- Keeps grease in, and dust and sock fluff out of, a flat needle bearing in a prosthetic foot.
- Datum: the aluminium foot plate's top face, z = 0, and the bearing's axis.
- Four M6 threaded holes, on a 36 mm square about that axis, come up through this face. Their screws are driven from below after the bearing is in, and end at z = -1.
- The bearing is 52 mm outside and fills z = 0 to 6.5. Its lower race stands still on the plate; its upper washer turns with the steel plate above, whose underside is at z = 6.5.
- Twelve screw heads hang from that plate down to z = 2.5. Their inner edges are 28.5 mm from the axis.
- The upper side turns 17° each way, at up to 450°/s.
- The bearing carries the wearer's whole weight with a preload of some micrometres; this part must never take any of it.
- Yearly need: 3.

No load may reach this part, so it is a loose ring shut in between two plates. It is turned from acetal, which slides on steel and aluminium without harming them and stands grease. Outside and bore come from one chucking, and the ring is parted off to length.

The bore is 52.2 mm, 0.1 mm clear of the bearing all round. The height is 6.3 mm in a room of 6.5, so the bearing closes fully before the collar could be pinched, and the remaining slit is 0.2 mm.

The wall of 1.6 mm brings the outside to 55.4 mm. That leaves 28.5 − 27.7 = 0.8 mm to the screw heads that sweep past. It needs no fastening, since both plates and the bearing itself keep it in place.

At its foot the wall alone would not seal everywhere. The foot plate's four M6 holes lie 25.5 mm from the axis and reach out to 28.5 mm, so they pass under the wall and would stand open 0.8 mm outside it, which would give dust and grease a way under the collar. A full-height wall wide enough to cover them would touch the screw heads, but these end at z = 2.5. So the collar has a flange at its foot, 60 mm outside and 1.5 mm high. It reaches 30 − 28.5 = 1.5 mm past the holes, and stays 2.5 − 1.5 = 1 mm below the heads.

CAD program (CadQuery, mm):

```python
"""Dust collar. Stands round the lower cage and its washers, and keeps their grease in."""

import cadquery as cq

THRUST_D = 52
CAGE_T = 2
WASHER_T = 1
RACE_T = 3.5
COLLAR_WALL, COLLAR_GAP = 1.6, 0.2  # the dust collar round the lower cage
COLLAR_FLANGE_D, COLLAR_FLANGE_T = 60, 1.5  # covers the foot plate's M6 holes, and stays below the retainer's screw heads
FOOT_PLATE_Z = 47
FOOT_PLATE_T = 10
RACE_Z = FOOT_PLATE_Z + FOOT_PLATE_T
RETAINER_Z = RACE_Z + RACE_T + CAGE_T + WASHER_T
COLLAR_BORE, COLLAR_H = THRUST_D + COLLAR_GAP, RETAINER_Z - RACE_Z - COLLAR_GAP

collar = (
    cq.Workplane("XY")
    .circle(COLLAR_FLANGE_D / 2)
    .extrude(COLLAR_FLANGE_T)
    .faces(">Z")
    .workplane()
    .circle(COLLAR_BORE / 2 + COLLAR_WALL)
    .extrude(COLLAR_H - COLLAR_FLANGE_T)
    .faces(">Z")
    .workplane()
    .hole(COLLAR_BORE)
)

result = collar
```
